- Left outer wall of a rail cart's welded frame; the battery drawer slides out through it. 50 a year.
- Datum: cart's middle (x) and rail top (height).
- It hangs from the deck plate, underside at 415, and covers the end walls, outer faces at x = ±740. Keep 40 clear above the rail.
- Wheel pins of 59.8 diameter pass at x = ±470, height 125. Their bored pads, 290 x 190, are welded on outside afterwards, set to the pins. Each pad brings up to 16 kN upward; ribs at x = ±223 bring the load down.
- Drawer: 370 wide, top at 333. Its rails stand on the opening's lower edge at 75, outer faces at x = ±194.
- Lifting ribs, 10 thick, at x = ±603: tongues 95.4 tall, centred at height 335, lodge in the wall. A crane hook needs 90 free on the inboard side, 55 outboard.
- Cover: six M5 screws at x = ±245, heights 83, 208 and 333.
- Foundry dust; painted frame.

The drawer opening decides this plate, since it removes most of the wall's height between the ribs. I cut it 408 x 265 mm, from height 75 to 340. That leaves 10 mm beside each rail, 7 mm above the pack and a 25 mm sill below.

The sill ties the wall together. The moment at the rib is 16 kN x 247 mm = 4.0 kN m. Over 315 mm between sill and upper strip that pulls 12.5 kN, or 50 MPa in 25 x 10 mm. The upper strip is welded to the deck plate, which stiffens it.

The pin holes are 66 mm, about 3 mm clear all round, so the pads alone locate the pins and the wall needs no accurate bore. The windows are 170 x 96 mm with R16 corners; their height takes the rib tongues with 0.6 mm to spare.

It is laser-cut from 10 mm S235, which welds readily and takes M5 threads directly. They are tapped after welding.

CAD program (FreeCAD, mm):

```python
"""Battery wall."""

import FreeCAD as App
import Part
from FreeCAD import Vector

PLATE = 10
SILL_H, UNDER_H = 50, 415  # lower edge of the walls, underside of the deck plate
WALL_X = 740
AXLE_X, AXLE_H = 470, 125
WINDOW_X, WINDOW_H, WINDOW_L, WINDOW_TALL, WINDOW_R = 585, 335, 170, 96, 16
SEAL_BORE = 60
WALL_HOLE = SEAL_BORE + 6  # behind the pad, which is welded on last, on a setting bar through both beams
OPENING_W, OPENING_H, OPENING_TOP = 408, 75, 340  # in the left beam and the left wall
BATTERY_DOOR_H = 208
BATTERY_DOOR_PITCH = (490, 125)


def pair(dx, x=0, y=0):
    return [(x - dx / 2, y), (x + dx / 2, y)]


def sized(d, points):
    return [(x, y, d) for x, y in points]


AXLES = pair(2 * AXLE_X, 0, AXLE_H)
BATTERY_DOOR_SCREWS = [screw for k in (-1, 0, 1) for screw in pair(BATTERY_DOOR_PITCH[0], 0, k * BATTERY_DOOR_PITCH[1])]
TAPS = {  # holes tapped right through flat pieces: x, y, thread
    "Battery wall": sized(5, [(x, BATTERY_DOOR_H + v) for x, v in BATTERY_DOOR_SCREWS])}


def holes(rows):
    """Round holes from rows of x, y and diameter."""
    return [Part.makeCylinder(d / 2, PLATE, Vector(x, y, 0)) for x, y, d in rows]


def web(long, foot=SILL_H):
    """An upright plate under the deck."""
    return Part.makeBox(long, UNDER_H - foot, PLATE, Vector(-long / 2, foot, 0))


def rounded_box(long, tall, radius, x, foot):
    """A block with rounded corners, from the middle of its lower edge."""
    box = Part.makeBox(long, tall, PLATE, Vector(x - long / 2, foot, 0))
    corners = [e for e in box.Edges if e.BoundBox.ZLength > PLATE / 2]
    return box.makeFillet(radius, corners)


def battery_opening():
    return rounded_box(OPENING_W, OPENING_TOP - OPENING_H, PLATE, 0, OPENING_H)


def side_wall():
    """What both sides have: hook windows, and holes for the axle pins."""
    windows = [rounded_box(WINDOW_L, WINDOW_TALL, WINDOW_R, x, WINDOW_H - WINDOW_TALL / 2)
               for x in (-WINDOW_X, WINDOW_X)]
    return web(2 * WALL_X).cut(windows + holes(sized(WALL_HOLE, AXLES)))


wall = side_wall().cut([battery_opening()] + holes(TAPS["Battery wall"]))

result = wall
Part.show(result)
```
